For grinding from behind the stone, the sharpener's blade guide lies flat, its two legs pointing forward across the top of the housing. Design the socket that holds one leg there.

The leg is 12 mm round steel and slides front to rear until locked by hand with an M6 screw from above, which reaches 11.5 mm beyond its knob. In front of the socket a 4 mm high rib crosses the cover, and the leg must pass over it. The cover is 4.5 mm thick here, with two M5 clearance holes 34 mm apart, one on each side of the leg; it can be reached from below. At full reach the leg carries 123 N up or down, 146 mm behind the socket's middle. Expect water and grit. Make 8,000 a year, two for each machine.

The leg tries to tip the socket front to rear, so the body is 36 mm long in that direction. With the load upward it tips about its front edge, 18 mm from the screws: 123 x 164 / 18 = 1,121 N, or about 560 N a screw. M5 threads in the 7 mm thick ears take that, with screws from below.

I use an A380 die casting, with a slide for the bore, which is then drilled to 12.5 mm. The bore's axis is 11 mm above the cover, so the leg, pressed down in its bore, still clears the rib by 0.75 mm. About 4 mm of metal stays round the bore. A round boss on top raises the M6 thread to 7.7 mm long and still leaves more than 2 mm under the knob. Powder coat protects the outside.

CAD program (CadQuery, mm):

```python
"""Horizontal socket."""

import math

import cadquery as cq

SOCKET_BORE = 12.5
REAR_L = 36
REAR_AXIS = 11
REAR_H = 25
REAR_EAR_X = 17
REAR_EAR_H = 7


def trapezoid(plane, width, height, angle):
    top = width - 2 * height / math.tan(math.radians(angle))
    return (
        cq.Workplane(plane)
        .polyline([(-width / 2, 0), (width / 2, 0), (top / 2, height), (-top / 2, height)])
        .close()
    )


def horizontal_body():
    section = (
        trapezoid("XZ", 21, REAR_AXIS + 10, 88.5)
        .extrude(REAR_L, both=True)
        .edges("|Y and >Z")
        .fillet(9)
    )
    side = trapezoid("YZ", REAR_L, REAR_H, 88.5).extrude(REAR_L, both=True)
    boss = cq.Solid.makeCone(7, 6.5, REAR_H - REAR_AXIS, pnt=cq.Vector(0, 0, REAR_AXIS))
    ears = cq.Workplane("XY").slot2D(2 * REAR_EAR_X + 12, 12).extrude(REAR_EAR_H, taper=2)
    return section.intersect(side).union(cq.Workplane(obj=boss)).union(ears)


bore = (
    cq.Workplane("XZ", origin=(0, 0, REAR_AXIS))
    .circle(SOCKET_BORE / 2)
    .extrude(REAR_L, both=True)
)

result = (
    horizontal_body()
    .cut(bore)
    .copyWorkplane(cq.Workplane("XY", origin=(0, 0, REAR_H)))
    .hole(6, REAR_H - REAR_AXIS)  # M6
    .copyWorkplane(cq.Workplane("XY", origin=(0, 0, REAR_EAR_H)))
    .pushPoints([(-REAR_EAR_X, 0), (REAR_EAR_X, 0)])
    .hole(5)  # M5
)
```
